In the toe of a prosthetic foot, a pad joins two leaf springs on the medial side of a central slit. Coordinates are x from the toe tip, y from the centreline, and height from the ground.

- Upper spring's underside: 12.9 mm high at x 60, 14.4 mm at x 79. Its tip is an arc of 33 mm radius that starts at x 44.5.
- Lower spring's top: 10.1 mm and 11.5 mm at the same places.
- The slit is up to 3.8 mm wide and must stay clear. The springs reach about y 25.
- As they bend, the springs slide on each other by up to 2 mm. The pad must allow this, for two million steps.
- The lower spring has 4 mm holes at x 54 and 70, y 13. Under them the foot's sole, whose top is 5.7 mm high at x 41 and 4.2 at x 75, has 4 mm sockets, 1.2 mm deep. The pad must line up all three and hold the sole at its distance while rubber is cast below.
- Glued to both springs; wet use.

The pad has to be soft in shear, yet locate three parts. I mould it in TPU of 70 Shore A: a harder grade would tie the springs together and load their clamp.

The body fills the gap of nearly 3 mm, less 0.1 mm of glue on each face. It follows the upper spring's round tip, set back by 0.6 mm, and runs to x 86.5 to give a large bond area. Its inner edge at y 2.3 stays 0.4 mm clear of the slit.

Two posts are moulded on below. They are 3.9 mm at the root, pass through the lower spring's 4 mm holes and stand on the floors of the sole's sockets. Two of them stop the parts from turning as well as sliding, and their length sets the gap for the cast rubber. A draft of 0.6° releases them from the mould, and chamfered ends help them find the sockets. The rear face leans by 14°.

The part in CadQuery (millimetres):

```python
"""Medial upper pad."""

import math
import cadquery as cq

GLUE_LINE = 0.1
SLOPE = 20
CLAMP_X, CLAMP_Z = 204.5, 52.2
UPPER_T = 3.3
SPACER_T = 2.5
LOWER_TOP_Z = -UPPER_T - SPACER_T
BASE_TOP = [(-1, 12), (19, 8.4), (41, 5.7), (75, 4.2), (94, 5), (117, 7.4), (140, 11.1), (155, 13.4), (172, 14.2), (193, 12.6), (208, 10.8), (221, 9.9), (236, 11.1)]
UPPER_UNDER = [(43, 13.9), (60, 12.9), (79, 14.4), (109, 19.6), (139, 26.8)]
LOWER_TOP = [(35, 11.7), (60, 10.1), (79, 11.5), (109, 16.3), (139, 23.8)]
UPPER_FLAT = -36  # from here back the springs lie straight in the clamp
UPPER_TIP, UPPER_TIP_R = 44.5, 33
PAD_INNER, PAD_REAR, PAD_R = 2.3, 86.6, 2
UPPER_PAD_LEAN = 14  # of its rear face
UPPER_PAD_INSET, UPPER_PAD_FLANK = 0.6, [(62, 22.9), (75, 24.1), (PAD_REAR, 24.6)]
POSTS = [(54, 13), (70, 13)]
POST_D = 3.9
POST_DRAFT = 0.6
SOCKET_DEPTH = 1.2
LEAD_IN = 0.4
FAR = 60  # how far tool bodies reach past the piece


def on_clamp(x, z):
    """A point of the clamp's frame as (x, z) in the foot's."""
    c, s = math.cos(math.radians(SLOPE)), math.sin(math.radians(SLOPE))
    return CLAMP_X + x * c - z * s, CLAMP_Z + x * s + z * c


def face_line(span, flat=None, z=None):
    """The smooth free span of one face of a spring from the side; on a forefoot spring it runs into the clamp's slope."""
    points = [cq.Vector(px, 0, pz) for px, pz in span]
    free = cq.Edge.makeSpline(points)
    if flat is None:
        return free
    root_x, root_z = on_clamp(flat, z)
    slope = cq.Vector(math.cos(math.radians(SLOPE)), 0, math.sin(math.radians(SLOPE)))
    return cq.Edge.makeSpline(points + [cq.Vector(root_x, 0, root_z)], tangents=[free.tangentAt(0), slope])


BASE_FACE = face_line(BASE_TOP)
LOWER_FACE = face_line(LOWER_TOP, UPPER_FLAT, LOWER_TOP_Z)
UPPER_FACE = face_line(UPPER_UNDER, UPPER_FLAT, -UPPER_T)


def between(under, top):
    """The body of what lies between two faces, seen from the side."""
    outline = cq.Wire.assembleEdges([
        under,
        cq.Edge.makeLine(under.endPoint(), top.endPoint()),
        top,
        cq.Edge.makeLine(top.startPoint(), under.startPoint()),
    ])
    return cq.Workplane("XZ").add(outline).toPending().extrude(FAR, both=True)


def height(line, x):
    """The z of a face at x."""
    low, high = 0.0, 1.0
    for _ in range(40):
        middle = (low + high) / 2
        if line.positionAt(middle).x < x:
            low = middle
        else:
            high = middle
    return line.positionAt((low + high) / 2).z


def socket_z(x):
    return height(BASE_FACE, x) - SOCKET_DEPTH


def post(x, y):
    """A post of an upper pad, from its socket's floor into the pad."""
    length = height(LOWER_FACE, x) + 1 - socket_z(x)
    foot_r = POST_D / 2 - length * math.tan(math.radians(POST_DRAFT))
    pin = cq.Solid.makeCone(foot_r, POST_D / 2, length, pnt=cq.Vector(x, y, socket_z(x)))
    return cq.Workplane(obj=pin).faces("<Z").edges().chamfer(LEAD_IN)


def pad_outline(tip, tip_r, inset, flank):
    """A medial toe pad from above; its front follows the leaf that lies on it."""
    centre, radius = tip + tip_r, tip_r - inset
    front_end = flank[0][1] - 1
    front = [(centre - math.sqrt(radius**2 - y**2), y) for y in (PAD_INNER, (PAD_INNER + front_end) / 2, front_end)]
    return (
        cq.Workplane("XY")
        .moveTo(*front[0])
        .threePointArc(front[1], front[2])
        .spline(flank, includeCurrent=True)
        .lineTo(PAD_REAR, PAD_INNER)
        .close()
    )


side = between(LOWER_FACE.translate(cq.Vector(0, 0, GLUE_LINE)), UPPER_FACE.translate(cq.Vector(0, 0, -GLUE_LINE)))
behind = (
    cq.Workplane("XY", origin=(PAD_REAR - GLUE_LINE, 0, height(LOWER_FACE, PAD_REAR)))
    .transformed(rotate=(0, 90 - UPPER_PAD_LEAN, 0))
    .rect(2 * FAR, 2 * FAR)
    .extrude(FAR)
)

pad = (
    pad_outline(UPPER_TIP, UPPER_TIP_R, UPPER_PAD_INSET, UPPER_PAD_FLANK)
    .extrude(FAR)
    .edges("|Z and (not <Y)")
    .fillet(PAD_R)
    .intersect(side)
    .cut(behind)
)
for x, y in POSTS:
    pad = pad.union(post(x, y))

result = pad
```
